- Visitors and staff put leaflets or drinks, up to 1 kg, on top of a reception robot, in front of its neck. This part holds them and closes the body's top.
- Datum: a metal shelf; x to the left, y to the rear from the robot's centre, in mm. Its M4 nuts lie at (±52, -62) and (±66, 4).
- The body's outline is a rounded oval, 208 wide, reaching 114 forward and 101 back. Its covers, 3 thick, end about 34 over the shelf at the front and rise to about 188 at the neck.
- The neck's steel plate has its front at y 89. A stem, 44 wide and 33.5 high, leaves it forward, centred 166 over the shelf. The plate also has two ears, from x ±50 to ±74 and up to 43 over the shelf, with screw heads that reach forward to y 62.7. Higher up, cables rise between y 80 and the plate.
- Spills must not reach the electronics below, and no screws may show; a 1.5 thick rubber mat will lie inside.
- 3,000 a year.

Bowl, rim and neck front run into one another with no seam for a spill to find, so they are one ABS moulding with 2.5 mm walls.

The bowl's floor lies 28 mm over the shelf and is about 194 x 168 mm. Its front lip stands some 9 mm higher, which stops things sliding off when the robot brakes. The rim follows the covers' upper edge and lies on top of it, up to the neck's top. Just under the rim, the bowl's rear corners are round enough to clear the covers by at least 0.3 mm. Only slightly squarer ones would run up to 0.2 mm into them at both sides, at about y 35.

Four hollow towers, with 2 mm walls, reach down from the floor to the shelf. An M4 screw with a nylon washer seals each at its foot, and the mat hides them.

The mould opens upward. Walls and towers have draft, and inside corners a radius of 1.25 mm, which lets the plastic flow and leaves no dirt trap. Those at the foot of the towers' hollows have only 0.2 mm, as the 9 mm washers leave only 0.25 mm all round in the 9.5 mm hollows. The corner under the rim, where it meets the bowl's outer wall, gets 0.5 mm, as the covers' edge lies close to it. The program leaves this one sharp: it is an outer edge of the mould's steel, which the mould maker rounds. Only the stem's window faces forward, so it needs a slide. Its corners have a radius of 1 mm, which leaves the stem's square corners about 0.4 mm; 2 mm would leave them no clearance.

The part in CadQuery (millimetres):

```python
"""Tray. z counts from the ground, so the shelf's top lies at z = 632."""

import math
import cadquery as cq

THIN = 2.5  # the tray's walls
DRAFT = 1.5
ROOT = THIN / 2  # the radius where two walls meet
FAR = 260  # reach of a trimming body
M3, M4, M6, M8 = 3, 4, 6, 8  # screws
CLEAR = {M3: 3.4, M4: 4.5, M6: 6.6, M8: 9}
WELL_D = 9.5  # room for an M4 button head
COLUMN = ((355, 74, 82, 88, 2.4), (400, 86, 90, 93, 2.4), (440, 94, 96, 95, 2.4), (470, 98, 99, 97, 2.4), (500, 100.5, 102, 98, 2.4), (530, 102, 105, 99, 2.4),
          (590, 103, 110, 100, 2.4), (670, 104, 114, 101, 2.4), (720, 104, 114, 101, 2.4), (840, 103, 113, 100, 2.4))
BOWL = ((660, 97, 106.5, 62, 2.4, 2.7), (680, 97.6, 107.5, 65, 2.4, 2.9), (710, 98.2, 108.5, 69, 2.4, 3.4), (740, 98.8, 109.5, 72, 2.4, 4.6), (780, 99.6, 110.5, 73.5, 2.4, 5))  # fuller rear corners at 680 and 710 would meet the covers
RIM = ((-130, 668), (-75, 672), (-20, 682), (28, 695), (52, 709), (66, 731), (76, 767), (79, 798), (82, 813), (90, 821.5), (115, 823))  # seen from the side: (y, height)
TRAY_Z = BOWL[0][0]
PIVOT = (0, 42, 798)
SHEET_T = 2
SPINE_TOP = 630
SHELF_TOP = SPINE_TOP + SHEET_T
TRAY_WELLS = ((52, -62), (66, 4))
NECK_Y = 89
KNUCKLE_W = 45
STEM_H = 33


def mirrored(points):
    """Each point and its twin on the other side."""
    return [(side * x, *rest) for x, *rest in points for side in (1, -1)]


def last_below(values, limit):
    """The index of the last of the rising values that does not exceed the limit."""
    return sum(value <= limit for value in values) - 1


def eased(rows, z):
    """The row at height z, on curves that pass through the given rows and never overshoot them."""
    k = min(max(last_below([r[0] for r in rows], z), 0), len(rows) - 2)
    rate = lambda i: [(b - a) / (rows[i + 1][0] - rows[i][0]) for a, b in zip(rows[i], rows[i + 1])]
    slope = lambda i: [2 * p * q / (p + q) if p * q > 0 else 0 for p, q in zip(rate(max(i - 1, 0)), rate(min(i, len(rows) - 2)))]
    h = rows[k + 1][0] - rows[k][0]
    t = (z - rows[k][0]) / h
    return [(1 + 2 * t) * (1 - t) ** 2 * a + t * (1 - t) ** 2 * h * p + t * t * (3 - 2 * t) * b + t * t * (t - 1) * h * q for a, b, p, q in zip(rows[k], rows[k + 1], slope(k), slope(k + 1))]


def arch(z, half, reach, full, side):
    """Half a section at height z. It leans in by the draft from y = 0, where the body's covers part."""
    lean = math.tan(math.radians(DRAFT)) * reach
    turns = [k * math.pi / 400 for k in range(401)]
    rise = [abs(math.sin(t)) ** (2 / full) if 0 < k < 400 else 0 for k, t in enumerate(turns)]
    fine = [cq.Vector((half - lean * r * (1 - r)) * math.copysign(abs(math.cos(t)) ** (2 / full), math.cos(t)), side * reach * r, z) for t, r in zip(turns, rise)]
    run = [0]
    for a, b in zip(fine, fine[1:]):
        run.append(run[-1] + (b - a).Length)
    spots = [(last_below(run, s), s) for s in (run[-1] * k / 12 for k in range(1, 12))]
    points = [fine[0], *(fine[i] + (fine[i + 1] - fine[i]) * ((s - run[i]) / (run[i + 1] - run[i])) for i, s in spots), fine[-1]]
    ways = [cq.Vector(-lean, way * side * reach, 0).normalized() * (run[-1] / 12) for way in (1, -1)]
    return cq.Edge.makeSpline(points, tangents=ways, parameters=list(range(13)), scale=False)


def level_section(rows, z, inset):
    """The outline of a body at height z, inset from its skin."""
    row, below, above = eased(rows, z), eased(rows, z - 1), eased(rows, z + 1)
    half, front, rear = (row[i] - inset * math.hypot(1, (above[i] - below[i]) / 2) for i in (1, 2, 3))
    return cq.Wire.assembleEdges([arch(z, half, front, row[4], -1), arch(z, half, rear, row[-1], 1)])


def body(rows, inset, span):
    """A smooth upright solid through rows, inset from the skin, between the heights in span."""
    low, high = span
    count = max(round((high - low) / 22), 6)
    return cq.Solid.makeLoft([level_section(rows, low + (high - low) * k / count, inset) for k in range(count + 1)])


def shifted(points, by):
    """The points of a curve, moved square to it: to the right of its run for a positive amount."""
    spots = [cq.Vector(*point) for point in points]
    ways = [(spots[k] - spots[max(k - 1, 0)], spots[min(k + 1, len(spots) - 1)] - spots[k]) for k in range(len(spots))]
    ways = [(a.normalized() * b.Length + b.normalized() * a.Length if a.Length and b.Length else a + b).normalized() for a, b in ways]
    return [(x + by * way.y, y - by * way.x) for (x, y), way in zip(points, ways)]


def above_rim(drop=0.0):
    """All that lies above and before the tray's rim, dropped square to it."""
    points = shifted(RIM, drop)
    return (
        cq.Workplane("YZ")
        .moveTo(*points[0])
        .spline(points[1:], includeCurrent=True)
        .lineTo(FAR, points[-1][1])
        .lineTo(FAR, 900)
        .lineTo(-FAR, 900)
        .lineTo(-FAR, points[0][1])
        .close()
        .extrude(FAR, both=True)
    )


def tray_wells(more=0.0):
    length = TRAY_Z - SPINE_TOP - (4 if more else 0)
    radius = WELL_D / 2 + more * 0.8
    well = cq.Solid.makeCone(radius, radius + length * math.tan(math.radians(DRAFT)), length)
    return (
        cq.Workplane("XY", origin=(0, 0, SHELF_TOP + THIN - more))
        .pushPoints(mirrored(TRAY_WELLS))
        .eachpoint(lambda loc: well.moved(loc), useLocalCoordinates=True)
    )


def bowl(more=0.0):
    """The tray's hollow, or with more, the wall round it. A cove leads from the floor into the wall."""
    radius, top = ROOT + more, TRAY_Z + ROOT
    cove = [(top - radius * math.cos(turn), ROOT - radius * math.sin(turn)) for turn in map(math.radians, range(0, 91, 30))]
    hollow = cq.Workplane(obj=body(BOWL, -more, (top, BOWL[-1][0])))
    return hollow.union(cq.Workplane(obj=cq.Solid.makeLoft([level_section(BOWL, z, inset) for z, inset in cove])))


def stem_window():
    width, height, radius, length = KNUCKLE_W, STEM_H + 1.2, 1, 20  # the stem's corners are square
    more = length * math.tan(math.radians(0.5))
    near = cq.Sketch().rect(width, height).vertices().fillet(radius)
    far = cq.Sketch().rect(width + 2 * more, height + 2 * more).vertices().fillet(radius + more)
    return (
        cq.Workplane("XZ", origin=(0, NECK_Y, PIVOT[2]))
        .placeSketch(near, far.moved(cq.Location(cq.Vector(0, 0, length))))
        .loft(ruled=True)
    )


tray = (
    cq.Workplane(obj=body(COLUMN, 0, (640, COLUMN[-1][0])))
    .intersect(above_rim(THIN).union(bowl(THIN)))  # the mould maker rounds the corner between them to 0.5
    .cut(above_rim())
    .cut(bowl())
)

# under the mat
tray = tray.union(tray_wells(THIN))
tray = tray.edges("%CIRCLE").edges(">Z").fillet(ROOT)
tray = tray.cut(tray_wells())

# at the foot of the hollows, clear of the washers
tray = tray.edges("%CIRCLE").filter(lambda e: SHELF_TOP + 1 < e.Center().z < SHELF_TOP + 4).fillet(0.2)

screws = cq.Workplane("XY", origin=(0, 0, SPINE_TOP)).pushPoints(mirrored(TRAY_WELLS)).circle(CLEAR[M4] / 2).extrude(10)
result = tray.cut(screws).cut(stem_window())
```
